Two parallel rods guide the press head of a microplate sealer and also push it down. Each machine has two, so we need 600 a year.

Measure along the rod from the top of the head plate, on which it stands. Its upper end carries a yoke that the motor pulls down. Both are 10 mm plates with a 5.5 mm hole on the rod's axis, and the rod keeps them a fixed distance apart.

The rod slides in a fixed ball bush with a 10 mm bore, 55 mm long. With the head up, a loose stop sleeve, 28 mm long, fills the space between head plate and bush. From there the head must travel 73 mm, until the yoke lands on the bush.

The press gives at most 260 N, half through each rod. The balls run on the same stretch at every cycle, dozens of times a day, in room air at 10 to 35 °C. The fitter pushes the rod through the bush by hand.

Balls rolling on one stretch would groove soft steel, so the rod is ready-ground shafting, 10 mm thick, with a hardened surface. It is sawn to length, and only the ends are worked.

The length follows from what sits on it: 28 mm of sleeve, 55 of bush and 73 of travel make 156 mm. Both ends are faced, because they set the distance between head plate and yoke.

Each end has an M5 thread, 12 mm deep, in the shaft's softer core. An M5 × 20 screw through the 10 mm plate uses 10 mm of it. The thread leaves a 2.5 mm wall, and the stress there is 130 / 59 mm² = 2.2 MPa, so the press force is no problem for the rod.

A 0.5 mm chamfer at each end leads the rod into the bush without knocking its balls. Otherwise the rod stays plain, since any groove or flat would cross the balls' path.

CAD program (OpenSCAD, mm):

```openscad
// Guide rod.

$fn = 96;

THICK = 10;
PITCH = [[3, 0.5], [4, 0.7], [5, 0.8], [8, 1], [10, 1]];  // M8 and M10 are fine threads
PLATEN_T = 14;
PLATEN_Z = 176;
STROKE = 73;
INSULATOR_T = 8;
PRESSER_Z = PLATEN_Z + PLATEN_T + INSULATOR_T;
SPRING_L = 20;
HEAD_Z = PRESSER_Z + THICK + SPRING_L;
ROD_D = 10;
BUSH_FLANGE_T = 6;
BRIDGE_Z = 305;
BUSH_Z = BRIDGE_Z + THICK + BUSH_FLANGE_T;
YOKE_Z = BUSH_Z + STROKE;
eps = 0.01;

// A cylinder on the z axis with both ends chamfered.
module chamfered_rod(d, l, c) {
    rotate_extrude()
        polygon([
            [0, 0], [d / 2 - c, 0], [d / 2, c],
            [d / 2, l - c], [d / 2 - c, l], [0, l]
        ]);
}

// A bore down from z = 0.
module bore(d, depth) {
    translate([0, 0, -depth])
        cylinder(d = d, h = depth + eps);
}

// Blind thread, with the tap drill three pitches deeper.
module tap(m, depth) {
    pitch = lookup(m, PITCH);
    bore(m, depth);
    bore(m - pitch, depth + 3 * pitch);
}

ROD_L = YOKE_Z - HEAD_Z - THICK;
ROD_TAP = 12;
ROD_CHAMFER = 0.5;

difference() {
    chamfered_rod(ROD_D, ROD_L, ROD_CHAMFER);
    rotate([180, 0, 0]) tap(5, ROD_TAP);
    translate([0, 0, ROD_L]) tap(5, ROD_TAP);
}
```
